- Purpose: the short rail that separates an upper from a lower drawer opening in a cabinet's front frame, and keeps leg and stile the right distance apart.
- Leg and stile: facing sides 309 mm apart. The stile is 15 mm thick and 46 mm deep, its front 2 mm behind the leg's.
- Pegs: 6 × 40 mm, two at each end, 20 mm apart front to back, centred 25 mm behind the leg's front. At the stile they pass through and serve another rail beyond, equally deep. At the leg they enter a 28 mm hole.
- Drawer fronts: the upper and lower ones leave 22 mm between their edges.
- No drawer weight rests on it; the slides are carried elsewhere.
- Painted surroundings, steam.
- 1,200 a year.

With no drawer to carry, this rail is sized by its gaps and its pegs. A height of 18 mm leaves 2 mm to each drawer front and 6 mm of wood above and below a 6 mm hole. It is 42 mm deep, set 2 mm inside the stile at front and back.

The holes are 13 mm deep on purpose. A 40 mm peg through a 15 mm stile should leave 12.5 mm on each side. If the holes were deep, a peg could slide too far into one rail and barely hold the other; the shallow ones centre it. Both ends are bored alike, so the rail fits either way round and on either side of the cabinet.

It is maple, sawn to length, bored in a jig and painted, with 1 mm eased edges.

The model, in CadQuery:

```python
"""Side divider. The origin is its middle, 25 mm behind the leg's front."""

import cadquery as cq

CASE_W = 1216
LEG = 50
REVEAL, EASE = 2, 1
STILE = 15
DIVIDER_H = 18
MID_BAY = 468
PEG, DOWEL_L = 6, 40  # the pegs' diameter and length; two to a joint
FRAME_PITCH = 20
SPAN_X = CASE_W - 2 * LEG
FRAME_D = LEG - 2 * REVEAL
SIDE_BAY = (SPAN_X - MID_BAY) / 2 - STILE
PEG_END = (DOWEL_L - STILE) / 2


def bar(length, wide, high, ease=EASE):
    """Planed stock along x, with eased edges."""
    return cq.Workplane("XY").box(length, wide, high).edges("|X").fillet(ease)


def rail(length, wide, high, pitch, dowel, depth):
    """A bar with two dowel holes in each end."""
    return (
        bar(length, wide, high)
        .faces(">X").workplane(origin=(0, 0, 0))
        .rarray(pitch, 1, 2, 1).hole(dowel, depth)
        .faces("<X").workplane(origin=(0, 0, 0))
        .rarray(pitch, 1, 2, 1).hole(dowel, depth)
    )


result = rail(SIDE_BAY, FRAME_D - 2 * REVEAL, DIVIDER_H, FRAME_PITCH, PEG, PEG_END + 0.5)
```
